Two of these slides, one turned by 180° to the other, open and close a rover's gripper, so two are needed a year. From the centre of the gripper's flange, with z outward and x along the travel, each runs on two 6 mm rods at y = ±19, z = 113, in ball bushings 12 mm across and 35 mm long, and is driven by a central pinion of module 1.5 with 18 teeth between z = 88 and 98, behind which a fixed guide face stands at y = 22.7. It travels 45 mm, from the other finger at x = 0 to the frame's cheek at x = 80, and carries an exchangeable jaw with a 28 mm wide tenon from z = 119 to 132; the servo's peak puts 107 N on its teeth, which the jaw's pad passes on at z = 189.

Force enters at the teeth, z = 93, and leaves at the pad, z = 189. The couple is 107 N × 96 mm = 10.3 Nm, and the bushings must take it over their length. The body is therefore 35 mm wide, as long as the bushings, which is also all that 45 mm of travel leaves before the cheek. That isn't enough for the servo's peak: a bushing of this size, LM6LUU, bears a static moment of about 2.2 Nm, so the two bear 4.4 Nm, less than half of the couple. The designer of the gripper's drive is therefore asked to set a torque limit of 1 Nm in the servo before the gripper is used. That puts 37 N on each finger's teeth and 3.6 Nm on its bushings. At a friction of 0.6 the two pads then hold 2 × 37 N × 0.6 = 44 N, and the arm's load of 2 kg weighs 20 N.

Rack, slide and jaw fork come out as one piece in PA12 powder, with no joint between teeth and bearings. The rack has 15 teeth, about 70 mm, so the pinion stays in mesh over the whole stroke. Its back lies at y = 22.5, 0.2 mm from the guide, which keeps the overhanging end from bending out of mesh.

The bushings' holes are 12.2 mm. The bushings are bonded in while they sit on the rods, so the rods align them and printing errors don't bind the slide. The fork leaves 0.2 mm on each side of the tenon, and two cross holes in each cheek take the jaw's screws. Below the bushings the body has no cross holes, since screws there would fasten nothing.

The part in CadQuery (millimetres):

```python
"""Finger. The slide on +x as it stands, with its rack on +y and a fork for the jaw. Its two ball bushings are bonded in while they sit on the rods,
and bear the grip only with the servo limited to 1 Nm."""

import math
import cadquery as cq

PRINT_FIT = 0.4
GRIP_L = 132
JAW_GAP, JAW_W, GUIDE_D, GUIDE_Y, GUIDE_Z, RACK_Z, RACK_W = 36, 35, 6, 19, 113, 88, 10
FINGER_BUSH = (GUIDE_D + 0.02, 12, JAW_W)  # LM6LUU
MODULE = 1.5
GRIP_TEETH = 18
BACKLASH = 0.3
RACK_BACK = 9
SIDES = (-1, 1)


def rack(first, last, back):
    """The outline of a rack along x with its pitch line on y = 0 and its teeth toward -y: teeth first to last, a gap at x = 0."""
    pitch, lean = math.pi * MODULE, math.tan(math.radians(20)) * MODULE
    half = pitch / 4 - BACKLASH / 4
    points = [(pitch * (k + 0.5) + dx, y) for k in range(first, last + 1)
              for dx, y in ((-half - 1.25 * lean, 1.25 * MODULE), (-half + lean, -MODULE), (half - lean, -MODULE), (half + 1.25 * lean, 1.25 * MODULE))]
    return points + [(points[-1][0], back), (points[0][0], back)]


JAW_X, JAW_Y, JAW_ROOT, TENON, TENON_Z = (JAW_GAP / 2, JAW_GAP / 2 + JAW_W), 27, GRIP_L, 14, GUIDE_Z + 6
JAW_SCREWS = [(sum(JAW_X) / 2 + s * 8, (TENON_Z + JAW_ROOT) / 2) for s in SIDES]

top, pitch_line = RACK_Z + RACK_W + 2, MODULE * GRIP_TEETH / 2

body = (
    cq.Workplane("XY", origin=(JAW_X[0], 0, top))
    .box(JAW_W, 2 * JAW_Y, JAW_ROOT - top, centered=(False, True, False))
)
slot = (
    cq.Workplane("XY", origin=(JAW_X[0], 0, TENON_Z - 0.3))
    .box(JAW_W, 2 * TENON + PRINT_FIT, JAW_ROOT - TENON_Z + 0.3, centered=(False, True, False))
)
teeth = (
    cq.Workplane("XY", origin=(0, pitch_line, RACK_Z))
    .polyline(rack(-8, 6, RACK_BACK)).close()
    .extrude(RACK_W)
)
web = (
    cq.Workplane("XY", origin=(JAW_X[0], pitch_line + 2.5, RACK_Z))
    .box(JAW_W, RACK_BACK - 2.5, top - RACK_Z, centered=False)
)
bushings = (
    cq.Workplane("YZ", origin=(JAW_X[0], 0, 0))
    .pushPoints([(s * GUIDE_Y, GUIDE_Z) for s in SIDES])
    .circle((FINGER_BUSH[1] + PRINT_FIT / 2) / 2)
    .extrude(JAW_W)
)
screws = (
    cq.Workplane("XZ")
    .pushPoints(JAW_SCREWS)
    .circle(3.2 / 2)
    .extrude(JAW_Y, both=True)
)

result = body.cut(slot).union(teeth).union(web).cut(bushings).cut(screws)
```
